After a tablet press has measured its powder, this part keeps the lower punches down on the dosing cam and then, between 334 and 344° of turret angle, draws each 1.5 mm lower so that the entering upper punch doesn't knock powder out. It is carried by the height-adjustable dosing cam, whose outer wall has radius 203 mm from 303 to 330° and two M6 threads at 307 and 326°, 14 mm above the cam's foot; from that foot, the hardened punch heads run at 25.4 mm, are 31.6 mm across on a 185 mm radius, and have a 30° cone above their 6.5 mm rim and a 21 mm neck. One fixed rail of 202.5 mm outer radius ends at 301° and another begins at 332°, the turning punch guide comes down to 55 mm, speed is 110 rpm, and 40 are needed a year.

Because it is screwed to the dosing cam, the lip moves with every change of fill and always draws the punch down by the same 1.5 mm.

It is an arc from 298 to 346° with a 10 mm wall. The pull comes after the cam's wall has ended at 330°, so the arc runs on 16° beyond it. There it passes outside the fixed rail, 0.5 mm clear, as its first 3° pass the rail before the cam.

The lip reaches in to radius 198 mm. That covers 2.8 mm of the heads, which end at 200.8, and stays 2.5 mm off their necks. Its underside slopes at 30° like the cone, so they touch along a line, not at a point. It begins 3 mm high and comes down by 310°, so that heads run in without striking it. After that it leaves 0.3 mm of play until the pull begins. The screws can't set this height: by themselves, the 6.6 mm holes would let the lip sit 0.3 mm low on the M6 screws, with no play left, or 0.3 mm high, with a pull of only 1.2 mm. So a ledge on its inside, from 314 to 328°, rests on the cam's level crest, 25.4 mm above the foot, and the lip is pressed down on it while the screws are tightened. The ledge is 1.2 mm wide, and stays 1 mm clear of the heads.

The heads slide past at over 2 m/s, so the lip is bronze, which spares the hardened steel. The blank is milled from a block, and the changing slope is shaped on five axes.

CAD program (CadQuery, mm):

```python
"""Underfill lip. Rides on the dosing cam, keeps the heads on its crest, and sinks the measured fill below the table before the upper punch enters."""

from math import cos, pi, radians, sin, tan
import cadquery as cq


def polar(r, angle, about=(0, 0)):
    return about[0] + r * cos(radians(angle)), about[1] + r * sin(radians(angle))


TABLE_Z = 1190
PITCH_R = 185
TURRET_R = 225
PUNCH_L = 133.6
PUNCH_HEAD_D = 31.6
HEAD_RIM = 6.5
HEAD_ANGLE = 30
DOSING_AT = 316
FILL = 14
FILL_RANGE = (5, 20)
CAM_Z = 1010
TRACK_R = (168, 202.5)
LIP_R = 13
FILL_LIP_R = (PITCH_R + LIP_R, TURRET_R - 4)
DOSING_RAMP = (276, 312)
DOSING_DROP = (330, 350)
DOSING_RISE = 18
PULL_DOWN, PULL_RAMP, PULL_LIP, PULL_LIP_R, PULL_LIP_Z, PULL_SCREW_Z = 1.5, (334, 344), (298, 346), 213, (6, 42), 14
LIP_WALL_R = TRACK_R[1] + 0.5
PULL_PLAY, LEAD_IN, LEAD_IN_RAMP = 0.3, 3, (PULL_LIP[0], 310)
PULL_SCREWS = (307, 326)
LEDGE, LEDGE_W = (314, 328), 1.2  # on the cam's level crest, outside the heads
DOSING_Z = CAM_Z + 1 + FILL_RANGE[1] - FILL
CLEAR = {3: 3.4, 4: 4.5, 5: 5.5, 6: 6.6, 8: 9, 10: 11, 12: 13.5, 16: 17.5}


def cam_sweep(section, height, span):
    """Carries a (radius, z) section round the turret axis, raised by height(angle)."""
    count = round((span[1] - span[0]) / 2)
    angles = [span[0] + (span[1] - span[0]) * k / count for k in range(count + 1)]
    wires = [
        cq.Wire.makePolygon([cq.Vector(*polar(r, a), z + height(a)) for r, z in section], close=True)
        for a in angles
    ]
    return cq.Workplane(obj=cq.Solid.makeLoft(wires))


def ramp(angle, span):
    """A harmonic rise from 0 to 1 over a span of turret angles."""
    return (1 - cos(pi * min(max((angle - span[0]) / (span[1] - span[0]), 0), 1))) / 2


def dosing_height(angle):
    """The rise is a parabola: at 110 rpm it slows a punch by 12 m/s2, which the punch's weight and drag do with half to spare."""
    to_go = max(DOSING_RAMP[1] - angle, 0) / (DOSING_RAMP[1] - DOSING_RAMP[0])
    return TABLE_Z - FILL - PUNCH_L - DOSING_Z - DOSING_RISE * (to_go**2 + ramp(angle, DOSING_DROP))


def under_head(r):
    """From a punch's end to the cone under its head, at radius r."""
    return HEAD_RIM + (PUNCH_HEAD_D / 2 - r) * tan(radians(HEAD_ANGLE))


def head_way(height, span):
    """The room for the lower punches' heads under a lip."""
    edge, slope = FILL_LIP_R[0], tan(radians(HEAD_ANGLE))
    section = [(edge - 2, -70), (LIP_WALL_R, -70), (LIP_WALL_R, (edge - LIP_WALL_R) * slope), (edge - 2, 2 * slope)]
    return cam_sweep(section, height, (span[0] - 2, span[1] + 2))


def pull_lip_height(angle):
    play = PULL_PLAY + LEAD_IN * (1 - ramp(angle, LEAD_IN_RAMP))
    return dosing_height(DOSING_AT) + under_head(LIP_R) + play - (PULL_PLAY + PULL_DOWN) * ramp(angle, PULL_RAMP)


def pull_lip_blank():
    (inside, outside), (start, end) = (FILL_LIP_R[0], PULL_LIP_R), PULL_LIP_Z
    return (
        cq.Workplane("XZ")
        .polyline([(inside, start), (outside, start), (outside, end), (inside, end)])
        .close()
        .revolve(PULL_LIP[1] - PULL_LIP[0], (0, 0, 0), (0, 1, 0))
        .rotate((0, 0, 0), (0, 0, 1), PULL_LIP[0])
    )


def pull_lip_ledge():
    """Rests on the cam's crest and so sets the lip's height; its top and back are buried in the lip."""
    inside, outside = LIP_WALL_R - LEDGE_W, LIP_WALL_R + 1
    start, end = dosing_height(DOSING_AT), PULL_LIP_Z[1] - 1
    return (
        cq.Workplane("XZ")
        .polyline([(inside, start), (outside, start), (outside, end), (inside, end)])
        .close()
        .revolve(LEDGE[1] - LEDGE[0], (0, 0, 0), (0, 1, 0))
        .rotate((0, 0, 0), (0, 0, 1), LEDGE[0])
    )


lip = pull_lip_blank().cut(head_way(pull_lip_height, PULL_LIP)).union(pull_lip_ledge())

screw_hole = (
    cq.Workplane("YZ", origin=(LIP_WALL_R - 1, 0, PULL_SCREW_Z))
    .circle(CLEAR[6] / 2)
    .extrude(PULL_LIP_R - (LIP_WALL_R - 1))
)
for angle in PULL_SCREWS:
    lip = lip.cut(screw_hole.rotate((0, 0, 0), (0, 0, 1), angle))

result = lip
```
